A robot's battery is connected by a two-part plug at the front. The lower half stays on the robot and the battery's half pulls up out of it. This piece holds the lower half beneath a cross bar. Heights are from the bar's lower edge.

- Bar: flat front face, 3.2 mm wall. It takes two M3 threads at +12 mm, 19 mm apart.
- Plug: 36.5 mm wide, 81 mm high as a pair and 16 mm thick, centred at -10 mm. It lies flat against this piece, and its upper half covers the bar's screws.
- The lower half has two 3.4 mm holes at -32 mm, 19 mm apart, open from the front only.
- Hands tug the plug with up to 100 N in any direction, many times a day.
- One is needed.

The plug needs a flat back that reaches from the bar to its lower screws, 44 mm further down. A plain plate does that: 3 mm 6061, laser-cut to the plug's width of 36.5 mm and 62 mm high, with rounded corners for the hands that work there.

The worst tug is straight forward at the plug's lower end. It bends the plate at the upper screws: 100 N x 62.5 mm over the width left beside the countersinks is about 181 MPa, two thirds of the metal's yield.

The plug's upper half lies over the bar's screws, so those two holes are countersunk and the heads end flush. The lower screws can only be turned from the front, so their holes are tapped M3. Six threads in 3 mm are enough, and no nut is needed behind.

The part in CadQuery (millimetres):

```python
"""Plug hanger. Hangs the robot's half of the battery plug under the cross bar.

The origin lies on the back face at the plug's middle, 10 mm below the bar's lower edge; +y is up and +z points to the front.
"""

import cadquery as cq

CLEAR = {3: 3.4, 4: 4.5, 5: 5.5, 6: 6.6}
SHEET = 3
PLUG = (36.5, 81, 16)
PLUG_SCREW = (9.5, 22)

HANGER_BOLTS, PLUG_BOLTS = ([(s * PLUG_SCREW[0], t * PLUG_SCREW[1]) for s in (-1, 1)] for t in (1, -1))

hanger = (
    cq.Workplane("XY")
    .rect(PLUG[0], 2 * PLUG_SCREW[1] + 18)
    .extrude(SHEET)
    .edges("|Z")
    .fillet(3)
    .faces(">Z")
    .workplane(origin=(0, 0, SHEET))
    .pushPoints(PLUG_BOLTS)
    .hole(3)
    .pushPoints(HANGER_BOLTS)
    .cskHole(CLEAR[3], 2 * 3.36, 90)
)

result = hanger
```
